The stiff core of a prosthetic foot takes the pull of the one screw that holds the leg's adapter. The datum is where the screw's vertical axis meets the core's level top. A metal plate lies on that top; the M10 screw comes from below with 15 kN, through a washer 28 mm across that must bear 31 mm down. Two 4 mm pins in the plate reach 10 mm down, one 25 mm ahead and 8.5 mm to the outer side, the other 25 mm behind and 8.5 mm to the inner side. Light side pieces are glued to both flanks, on 6 mm dowels 40 mm ahead and 40.5 mm down, and 14 mm ahead and 18.5 mm down. Below the heel a soft cushion needs about 55 mm of height above the sole, which is 78.5 mm down. A rubber forefoot bends over the front end, pushed up with 2,900 N at 112 mm ahead. A polyester strap 2 mm thick is glued under the core from 29 to about 73 mm ahead, and runs on through the rubber to take the pull along the sole. 6,000 a year.

The washer decides the material. Over a web 25 mm wide it bears on about 504 mm², so 15 kN presses with 30 MPa. Beech plywood with its plies upright bears 45 to 55 MPa. At 25 mm the web carries nearly the whole washer, and the flanks can be lighter wood.

The underside passes the axis 42.5 mm down and rises rearward at 30°, which frees the height for the heel cushion. Ahead of the cushion it runs flatter, at 10°, to a nose of 8 mm radius, 82 mm ahead, so the rubber bends over a round and not an edge.

A router cuts the outline and carves the two ends from both sides. The washer's seat is 29 mm across, the screw's bore 10.5 mm. Two sockets, 4.1 mm across and 11 mm deep, take the pins with 1 mm to spare below. The dowel holes are 6.1 mm.

CAD program (build123d, mm):

```python
"""Keel web, cut from the foot's body as it is under the skin.

The screw's axis is z, and the datum on the core's top lies at z = TOP (88.5). The toes point to -x, the inner side to -y.
"""

import functools
import math
from build123d import *

HEEL_HEIGHT = 10
SYSTEM_HEIGHT = 67  # heel sole to the centre of the dome on the adapter's plate
DOME_SINK = 11.5  # the dome's centre lies this far under the top face
TOP = HEEL_HEIGHT + SYSTEM_HEIGHT + DOME_SINK
NAIL_FULL, NAIL_EDGE, NAIL_ALONG = 2.3, 0.6, 0.7  # how full a nail's oval is (2: an ellipse); the rounding of its free edge; its vault lengthwise, as a share of that across
INNER_ROWS = [
    (55, -27, 18, 41, 29, 95, 90, 19, 11, 1.9, 3.3),
    (35, -27, 20, 54, 27, 98, 106, 14, 14, 1.9, 3.8),
    (15, -28, 24, 69, 24, 106, 111, 13, 18, 1.9, 4),
    (-5, -29, 29, 73, 23, 101, 117, 17, 18, 1.6, 4),
    (-25, -29, 32, 65, 21, 101, 106, 20, 18, 1.2, 3.9),
    (-45, -27, 38, 52, 18, 91, 74, 20, 16, 1.4, 3.8),
    (-65, -25, 44, 40, 16, 80, 51, 17, 12, 1.6, 3.8),
    (-85, -24, 49, 30, 14, 73, 34, 11, 9, 1.8, 3.6),
    (-105, -25, 52, 23, 12, 55, 25, 5, 6, 1.9, 3.4),
    (-125, -30, 51, 16, 12, 37, 25, 5, 4, 2.1, 3.3),
    (-145, -26, 46, 16, 13, 32, 23, 9, 8, 2.5, 3.1),
    (-165, -22, 40, 18, 14, 30, 22, 12, 8, 2.8, 3),
    (-185, -21, 42, 19, 15, 27, 22, 15, 12, 3, 3),
    (-205, -18, 42, 21, 16, 25, 22, 16, 15, 3, 3),
]
INNER_SWELLS = [(3, 80, -1, 22, 14, 6), (2, 86, 1, 22, 16, 7), (34, 80, -1, 19, 28, -4)]
INNER_TOES = [
    dict(tip=-192, round=7, full=(1.5, 1.5), lanes=16, knuckles=[], nail=None,
         rows=[(-106, None, -13, 44, 6), (-130, None, -14, 33, 8), (-154, None, -13, 29, 13), (-178, None, -6, 25, 13), (-202, None, -6, 23, 15)]),
    dict(tip=-160, round=13, full=(1.8, 1.8), lanes=22, knuckles=[], nail=None,
         rows=[(-110, -5, None, 32, 5), (-130, -3, None, 25, 7), (-150, 2, None, 20.5, 11), (-170, 7, None, 20, 11)]),
]
INNER = dict(rows=INNER_ROWS, toes=INNER_TOES, swells=INNER_SWELLS, heel_round=28, heel_lean=0.25, land=1, flash=0, cleft=-137, spring=0, steps=22)
HEEL_BULGE_Z = 31  # the back of the heel leans forward about this height
FOREFOOT_X = -90  # from here on the sections follow the toes
TOE_ROOT_LENGTH, TOE_ROOT_SKEW, TOE_ROOT_LEAD = 26, 0.7, 3  # the toes grow out of the instep along a slanted line, which starts this far behind the sandal gap
CLEFT_LIP = (6, 16)  # how far back the sandal gap's root is rounded, above and below
CLEFT_HOLLOW, CLEFT_HOLLOW_SIZE = (0.2, 0.55), (14, 6.5)  # the foot thins toward it by these shares, above and below; half length and half width of those hollows
SPRING_LENGTH = 15  # the part of the big toe's seam that turns up
GROOVE_SHARPNESS = 5  # the higher, the less the grooves between the toes are filled
FLANK_CROWD, SEAM_CROWD, TOE_CROWD = 0.15, 0.3, 0.7  # how the surface's points gather at the flanks, at the seam and over the nails
WEB = 25
WEB_SPAN = (-WEB / 2, WEB / 2)
KEEL_UNDER, KEEL_SLOPE = 46, 30  # the underside crosses the screw's axis at this height and rises rearward
BELLY_X, BELLY_SLOPE = -26, 10  # ahead of the heel cushion the underside is flatter: the strap is glued to it, and the rubber forefoot laps under both
NOSE_X, NOSE_R, NOSE_SLOPE = -82, 8, 68  # the round nose that the forefoot bends over
BROW_Z = 56  # from here up the keel's front is upright, so that the rubber forefoot ends in no feather edge
BORE_D, SEAT_D, SEAT_Z = 10.5, 29, TOP - 31  # the screw's bore and the washer's seat
SOCKET_D, SOCKET_DEPTH = 4.1, 11  # two sockets in the web clock the keel in its moulds, and then the adapter on the keel
DOWEL_L = 46
DOWEL_HOLE = 6.1
DOWEL_ROOM = 0.5
DOWELS = [(-40, 48), (-14, 70)]  # x, z
LEAD_IN = 0.5
PIN_X, PIN_Y = 25, 8.5
PINS = [(-PIN_X, PIN_Y), (PIN_X, -PIN_Y)]
ON_FLOOR = (Align.CENTER, Align.CENTER, Align.MIN)


def mix(a, b, t):
    return a + (b - a) * t


def ease(t):
    """A smooth step from 0 to 1."""
    t = min(max(t, 0), 1)
    return t * t * (3 - 2 * t)


def crowded(t, within):
    """From 0 to 1, but with even steps of t crowding toward 0 within this share of the way."""
    return t * t * (1 + within) / (t + within)


def arch(rise, full):
    """The height of a rounded section, from 0 at its edge (rise 0) to 1 at its crown (rise 1)."""
    rise = min(max(rise, 0), 1)
    return math.sqrt(full * rise / (full * rise + 1 - rise))


def faired(rows, x):
    """The sizes at x, on fair curves (cubic B-splines) along evenly spaced rows."""
    v = (x - rows[0][0]) / (rows[1][0] - rows[0][0])
    k = min(max(math.floor(v), 0), len(rows) - 2)
    t = min(max(v - k, 0), 1)
    w = [(1 - t) ** 3 / 6, (3 * t**3 - 6 * t * t + 4) / 6, (-3 * t**3 + 3 * t * t + 3 * t + 1) / 6, t**3 / 6]
    if k == 0:
        w = [0, w[1] + 2 * w[0], w[2] - w[0], w[3]]
    if k == len(rows) - 2:
        w = [w[0], w[1] - w[3], w[2] + 2 * w[3], 0]
    near = [rows[min(max(k + i, 0), len(rows) - 1)][1:] for i in (-1, 0, 1, 2)]
    return [None if a is None else a * w[0] + b * w[1] + c * w[2] + d * w[3] for a, b, c, d in zip(*near)]


def station(form, x, across):
    """The body at x, at a share of its width from the inner side: x, y, the seam's z, the heights above and below it, and the share of the row's width."""
    y0, y1, seam0, seam1, roof0, roof1, sole0, sole1, full_up, full_down = faired(form["rows"], x)
    heel = 1 - (max(x - form["rows"][0][0] + form["heel_round"], 0) / form["heel_round"]) ** 2
    share, rise = 0.5 + (across - 0.5) * math.sqrt(heel), 4 * across * (1 - across)
    seam = mix(seam0, seam1, share)
    above = (mix(roof0, roof1, share) - seam) * arch(rise, full_up)
    below = (seam - mix(sole0, sole1, share)) * arch(rise, full_down) * arch(heel, full_down)
    return x, mix(y0, y1, share), seam, above, below, share


def toe_sizes(form, toe, x):
    """One toe at x: the y of its middle, its half width, and the z of its top and its underside."""
    *sides, top, under = faired(toe["rows"], x)
    y0, y1 = (flank if side is None else side for side, flank in zip(sides, faired(form["rows"], x)))
    return (y0 + y1) / 2, (y1 - y0) / 2, top + sum(high * math.exp(-(((x - at) / long) ** 2)) for at, long, high in toe["knuckles"]), under


def toe_end(toe, x):
    """What the toe's round end leaves of its section at x, from 1 to 0 at the tip."""
    return 1 - max(1 + (toe["tip"] - x) / toe["round"], 0) ** 2


def fork(form, inner, outer):
    """The x at which two neighbouring toes part."""
    def edge(toe, side):
        middle, half = toe_sizes(form, toe, x)[:2]
        return middle + side * half * math.sqrt(toe_end(toe, x))

    x = max(inner["tip"], outer["tip"])
    while x < form["cleft"] and edge(inner, 1) < edge(outer, -1):
        x += 0.1
    return min(x, form["cleft"])


def sandal_gap(form, x):
    """The gap beside the big toe at x: the y of its middle, and its half width."""
    (big, big_half, *_), (second, second_half, *_) = (toe_sizes(form, toe, x) for toe in form["toes"][:2])
    return (big + big_half + second - second_half) / 2, (second - second_half - big - big_half) / 2


def toe_lanes(form, toe, neighbours):
    """Lines in plan that start on the instep, run along one toe and end on the seam round it."""
    def border(side, x):
        middle, half = toe_sizes(form, toe, x)[:2]
        other, other_half = toe_sizes(form, neighbours[side], x)[:2] if neighbours[side] else (middle, -half)
        return middle + side * min(half, (side * (other - middle) + half - other_half) / 2)

    root, count, steps, gap = toe["tip"] + toe["round"], toe["lanes"], form["steps"], sandal_gap(form, form["cleft"])[1]
    free = {side: fork(form, *(toe, other)[::side]) if other else root for side, other in neighbours.items()}
    reach = {side: math.pi / 2 + (x - root) / (2 * toe["round"]) if x > root else math.acos((root - x) / toe["round"]) for side, x in free.items()}
    first, last = (0.5 if other else 0 for other in neighbours.values())
    for j in range(count):
        place = (j + first) / (count - 1 + first + last)
        turn = mix(-reach[-1], reach[1], place)
        side = 1 if turn > 0 else -1
        if abs(turn) <= math.pi / 2:
            end_x, across, closed = root - toe["round"] * math.cos(turn), math.sin(turn), 0
        else:
            past = (abs(turn) - math.pi / 2) / (reach[side] - math.pi / 2)
            end_x, across = mix(root, free[side], math.sin(past * math.pi / 2) ** 1.4), side
            closed = side * gap * (1 - math.sqrt(1 - min(max(1 + (end_x - form["cleft"]) / gap, 0), 1) ** 2))
        # Lanes crowd toward a flank, where the skin is steep, and their points crowd toward the seam.
        flank = place if not first else 1 - place if not last else 1
        share = crowded(flank, FLANK_CROWD) if not first else 1 - crowded(flank, FLANK_CROWD) if not last else place
        middle, half = toe_sizes(form, toe, end_x)[:2]
        aside, length = middle + across * half - mix(border(-1, end_x), border(1, end_x), share), FOREFOOT_X - end_x
        lane = []
        for k in range(steps, -1, -1):
            u = k / steps
            left = length * mix(mix(crowded(u, SEAM_CROWD), u, (1 - flank) ** 8 / 2), u**8, TOE_CROWD)
            x = end_x + left
            lane.append((x, mix(border(-1, x), border(1, x), share) + closed + aside * math.exp(-left / toe["round"]) * (1 - left / length)))
        yield lane


def with_nail(nail, x, y, z):
    """The height z of a toe's top at x, y, lowered to the bed of its nail."""
    at_x, at_y, at_z, length, width, droop, roll, splay, vault, fold = nail
    way, far = math.atan2(y - at_y, x - at_x) - math.radians(splay), math.hypot(x - at_x, y - at_y)
    along, across = far * math.cos(way), far * math.sin(way)
    rim = (abs(2 * math.cos(way) / length) ** NAIL_FULL + abs(2 * math.sin(way) / width) ** NAIL_FULL) ** (-1 / NAIL_FULL)
    plate = at_z + along * math.tan(math.radians(droop)) + across * math.tan(math.radians(roll)) - (across**2 + NAIL_ALONG * along**2) / (2 * vault)
    sunk = (z - plate + math.hypot(z - plate, NAIL_EDGE)) / 2
    return z - sunk * ease(1 - (far - rim) / fold)


def forefoot(form, x, y):
    """The body at x, y, where it runs out into the toes, in the terms of station()."""
    y0, y1 = faired(form["rows"], x)[:2]
    _, _, seam, *body, share = station(form, x, (y - y0) / (y1 - y0))
    middle, gap = sandal_gap(form, x)
    seam += form["spring"] * max(1 + (form["toes"][0]["tip"] - x) / SPRING_LENGTH, 0) ** 2 * ease((middle - y) / gap + 0.5)
    toes = []
    for toe in form["toes"]:
        at, half, top, under = toe_sizes(form, toe, x)
        above, below = (high * arch(toe_end(toe, x) - ((y - at) / half) ** 2, full) for high, full in zip((top - seam, seam - under), toe["full"]))
        toes.append((max(with_nail(toe["nail"], x, y, seam + above) - seam, 0) if toe["nail"] else above, below))
    toes = [sum(high**GROOVE_SHARPNESS for high in half) ** (1 / GROOVE_SHARPNESS) for half in zip(*toes)]
    long, wide = CLEFT_HOLLOW_SIZE
    near = math.exp(-(((x - form["cleft"]) / long) ** 2) - ((y - middle) / wide) ** 2)
    from_gap = math.hypot(max(x - form["cleft"] + gap, 0), y - middle) - gap
    body = [high * (1 - hollow * near) * arch(1 - max(1 - from_gap / lip, 0) ** 3, 1) for high, hollow, lip in zip(body, CLEFT_HOLLOW, CLEFT_LIP)]
    grown = ease((form["cleft"] + TOE_ROOT_LEAD + TOE_ROOT_SKEW * max(y, 0) - x) / TOE_ROOT_LENGTH)
    above, below = (math.sqrt(mix(a * a, b * b, grown)) for a, b in zip(body, toes))
    return x, y, seam, above, below, share


def sculpted(form, x, y, z, share):
    """A point of the body with the swellings and the heel's lean on it."""
    for at_x, at_z, side, long, high, proud in form["swells"]:
        y += side * proud * (share if side > 0 else 1 - share) ** 2 * math.exp(-(((x - at_x) / long) ** 2) - ((z - at_z) / high) ** 2)
    return Vector(x - form["heel_lean"] * ease(x / form["rows"][0][0]) * (z - HEEL_BULGE_Z), y, z)


def sections(form):
    """The points of the upper and the lower half of each section, from the heel to the line round the toes."""
    beside = [None, *form["toes"], None]
    toes = [[forefoot(form, *point) for point in lane] for i, toe in enumerate(form["toes"]) for lane in toe_lanes(form, toe, {-1: beside[i], 1: beside[i + 2]})]
    for lane in toes:
        lane[-1] = (*lane[-1][:3], 0, 0, lane[-1][5])
    heel, radius, last = form["rows"][0][0], form["heel_round"], len(toes) - 1
    xs = [heel - radius * (1 - math.cos(mix(0.03, math.pi / 2, k / 10))) for k in range(10)] + [mix(heel - radius, FOREFOOT_X, k / 22) for k in range(22)]
    lanes = [[station(form, x, mix(lane[0][5], (1 - math.cos(math.pi * i / last)) / 2, ease((x - FOREFOOT_X) / 60))) for x in xs] + lane for i, lane in enumerate(toes)]
    upper = [[sculpted(form, x, y, seam + above + form["land"], share) for x, y, seam, above, _, share in row] for row in zip(*lanes)]
    lower = [[sculpted(form, x, y, seam - below, share) for x, y, seam, _, below, share in row] for row in zip(*lanes)]
    # The flash stands out from the rim of the lower half.
    rim = [(j, 0) for j in range(len(lower) - 1)] + [(-1, i) for i in range(last + 1)] + [(j, last) for j in range(len(lower) - 2, -1, -1)]
    line = [lower[j][i] for j, i in rim]
    for (j, i), before, after in zip(rim[1:], line, line[2:]):
        lower[j][i] += Vector(before.Y - after.Y, after.X - before.X, 0).normalized() * form["flash"]
    return upper, lower


def fair_edge(points):
    return Edge.make_bspline(points, [0] * 3 + list(range(len(points) - 2)) + [len(points) - 3] * 3, 3)


def lofted(form):
    """The solid through the sections, cut level at the top face."""
    upper, lower = sections(form)
    wires = [Wire([fair_edge(a), Edge.make_line(a[-1], b[-1]), fair_edge(b[::-1]), Edge.make_line(b[0], a[0])]) for a, b in zip(upper, lower)]
    ends = [Face(wires[0]), Face.make_surface_from_curves(fair_edge(upper[-1]), fair_edge(lower[-1]))]
    with BuildPart() as part:
        add(Solid(Shell([*Shell.make_loft(wires).faces(), *ends])))
        with Locations((0, 0, TOP)):
            Box(200, 200, 60, align=ON_FLOOR, mode=Mode.SUBTRACT)
    return part.part


@functools.cache
def inner_form():
    return lofted(INNER)


def under_keel(x):
    """The point of the keel's underside at x, in side view."""
    return x, KEEL_UNDER + x * math.tan(math.radians(KEEL_SLOPE))


def on_belly(x):
    """The point of the keel's belly at x, in side view."""
    return x, under_keel(BELLY_X)[1] + (x - BELLY_X) * math.tan(math.radians(BELLY_SLOPE))


def keel_room():
    """The keel in side view, drawn out across the foot."""
    centre = Vector(on_belly(NOSE_X + NOSE_R)) + Vector(0, NOSE_R / math.cos(math.radians(BELLY_SLOPE)))
    low, high = centre + Vector(0, -NOSE_R).rotate(Axis.Z, BELLY_SLOPE), centre + Vector(0, NOSE_R).rotate(Axis.Z, NOSE_SLOPE)
    brow = Vector(high.X + (BROW_Z - high.Y) / math.tan(math.radians(NOSE_SLOPE)), BROW_Z)
    with BuildPart() as part:
        with BuildSketch(Plane.XZ):
            with BuildLine():
                Polyline(high, brow, (brow.X, 2 * TOP), (80, 2 * TOP), under_keel(80), under_keel(BELLY_X), low)
                ThreePointArc(low, (NOSE_X, centre.Y), high)
            make_face()
        extrude(amount=70, both=True)
    return part.part


def keel_blank(y0, y1):
    """One layer of the keel, before its holes."""
    with BuildPart() as part:
        add(inner_form())
        add(keel_room(), mode=Mode.INTERSECT)
        with Locations((0, (y0 + y1) / 2, 0)):
            Box(200, y1 - y0, TOP + 1, align=ON_FLOOR, mode=Mode.INTERSECT)
    return part.part


def keel_layer(y0, y1):
    with BuildPart() as part:
        add(keel_blank(y0, y1))
        Cylinder(BORE_D / 2, TOP + 1, align=ON_FLOOR, mode=Mode.SUBTRACT)
        Cylinder(SEAT_D / 2, SEAT_Z, align=ON_FLOOR, mode=Mode.SUBTRACT)
        with BuildSketch(Plane.XZ), Locations(*DOWELS):
            Circle(DOWEL_HOLE / 2)
        extrude(amount=DOWEL_L / 2 + DOWEL_ROOM, both=True, mode=Mode.SUBTRACT)
    return part.part


with BuildPart() as part:
    add(keel_layer(*WEB_SPAN))
    with Locations((0, 0, TOP)):
        CounterSinkHole(BORE_D / 2, BORE_D / 2 + LEAD_IN, counter_sink_angle=90)
        with Locations(*PINS):
            CounterSinkHole(SOCKET_D / 2, SOCKET_D / 2 + LEAD_IN, SOCKET_DEPTH, counter_sink_angle=90)

result = part.part
```
